A cassette lift hangs under a machine deck on a 12 mm upright backplate. This part braces the plate against tipping. Two are used per machine, 40 a year.

Datum: the corner where the deck's underside meets the plate's rear face.

- The deck has 5.5 mm holes 28 and 88 mm behind the datum, for M5 screws from above that reach 13 mm below it.
- The plate has 5.5 mm holes 33 and 168 mm below the datum, for M5 screws from the front that reach 13.5 mm past its rear face.
- Three M6 screws from above hold the plate's top edge to the deck, 6 mm ahead of the datum.
- If a cassette catches, the drive's 1,300 N acts 205 mm ahead of the plate, up or down: 267 N m, shared by the two parts.
- Room: 130 mm to the rear; a bracket crosses 207 mm below the datum.
- Dry, clean room.

Each part takes 133 N m. Through the plate's screws, 135 mm apart, that is about 1 kN. At the deck, the rear screw is 94 mm from the middle of the plate and sees about 1.4 kN. M5 threads 15 mm deep in aluminium suit both.

I mill it from 10 mm 6061 plate, which leaves 2.5 mm of metal beside each thread. A folded sheet gusset would need flanges and nuts to take screws on two edges.

The outline is a triangle, 110 mm along the deck and 200 mm down the plate, with both tips cut to 20 mm so they are not thin. At the lower screw the rib is still 36 mm deep, so the 17 mm drilling ends well inside. The two screwed edges are milled square to each other, because they set the backplate upright. The edge holes are drilled in a jig.

CAD program (CadQuery, mm):

```python
"""Lift rib. Y points to the rear and Z up; the brief's datum is at Y 12, Z 333, and X 0 is the middle of the rib's thickness."""

import cadquery as cq

PITCH = {3: 0.5, 4: 0.7, 5: 0.8, 6: 1, 8: 1.25}
DECK_Z = 718
LIFT_Z = 385
BACK_T = 12
BACK_Z = (-66, DECK_Z - LIFT_Z)
RIB_T = 10
RIB = (110, 200)
RIB_SCREWS_Y, RIB_SCREWS_Z = (40, 100), (165, 300)


def tapped(body, plane, points, m, depth):
    """Blind threads, drilled three pitches deeper."""
    return (
        body.copyWorkplane(plane)
        .pushPoints(points)
        .hole(m, depth)
        .pushPoints(points)
        .hole(m - PITCH[m], depth + 3 * PITCH[m])
    )


top, (reach, drop) = BACK_Z[1], RIB
p = (
    cq.Workplane("YZ", origin=(-RIB_T / 2, 0, 0))
    .polyline([(BACK_T, top - drop), (BACK_T + 20, top - drop), (BACK_T + reach, top - 20), (BACK_T + reach, top), (BACK_T, top)])
    .close()
    .extrude(RIB_T)
)
p = tapped(p, cq.Workplane("XZ", origin=(0, BACK_T, 0)), [(0, z) for z in RIB_SCREWS_Z], 5, 15)
p = tapped(p, cq.Workplane("XY", origin=(0, 0, top)), [(0, y) for y in RIB_SCREWS_Y], 5, 15)

result = p
```
